A loose hose roller rests on the hose and must rise and fall freely in two stands, yet come out by hand when a coupling has to pass. One of these parts holds each end of its axle.

Measured from the stand's inner face, outward:
- The stand is 10 mm thick, with an upright slot 12.4 mm wide and 24 long.
- At the slot's top an 8.4 mm gate opens to the rear.
- The axle has a 12 mm shoulder level with the inner face, then an M8 stud, 18 mm long.
- The roller needs 12 mm of lift, and must not escape through the gate in use.
- Hose pull can press each end against the slot with 600 N.
- No tools, and no loose parts to lose in mud.

160 a year.

The nut does two jobs with two diameters. A 12 mm collar rides in the slot: in 24 mm of length it has the 12 mm of lift, and it is too thick for the 8.4 gate. The slot's side is flat, so the collar takes the 600 N on a line about 9.5 mm long: 63 N/mm, which peaks near 600 MPa on its 6 mm radius. Mild steel and 304 begin to yield under a line at 350 to 400 MPa, so collar and slot bed in, but by less than 0.01 mm, and the collar has 0.4 mm of play.

The collar is 10.5 long in a 10 mm stand. It tightens against the axle's shoulder, not the stand, so 0.5 mm stays free and the roller can rise.

To release the roller, the nut is backed off by 10.5 mm. Only the bare stud is then left in the slot, and it passes the gate. With thread right through, nothing stops the nut there: about 7.5 mm is still engaged, and six more turns drop it in the mud. So only the collar's first 6 mm are threaded, and from there to the head's end the bore is 8.5 mm. At assembly the nut is done up, and the stud's last millimetre, which ends 6.5 mm inside the head, is spread with a punch. The nut then stops after 11 mm, clear of the stand, and stays on the axle. Done up, it has 3.5 mm of thread beyond the stud's 2.5 mm undercut, enough for finger force. The slot's push is centred about 5 mm from the shoulder, over that thread, so the collar doesn't tip.

The head is 16 across, wider than the slot, and 14 long with a knurl for fingers. The nut covers the whole stud. Turned from 304 bar, it needs no coating that the slot would rub off.

CAD program (CadQuery, mm):

```python
"""Thumb nut. Its collar rides in the stand's slot, and is too thick for the gate; its head is drawn plain, and gets a knurl."""

import cadquery as cq

THUMB_D = 16
THUMB_L = 14
THUMB_THREAD = 6  # M8, in the collar's inner end only
THUMB_BORE = 8.5  # clears the stud, whose end is spread at assembly and stops the thread
BLOCK_T = 10

collar = cq.Workplane("XY").circle(12 / 2).extrude(BLOCK_T + 0.5).faces("<Z").edges().chamfer(0.5)
head = (
    cq.Workplane("XY", origin=(0, 0, BLOCK_T + 0.5))
    .circle(THUMB_D / 2)
    .extrude(THUMB_L)
    .edges("%CIRCLE")
    .chamfer(1)
)

nut = (
    collar.union(head)
    .faces(">Z")
    .workplane(origin=(0, 0, 0))
    .hole(8)
    .faces(">Z")
    .workplane(origin=(0, 0, 0))
    .hole(THUMB_BORE, BLOCK_T + 0.5 + THUMB_L - THUMB_THREAD)
)

result = nut
```
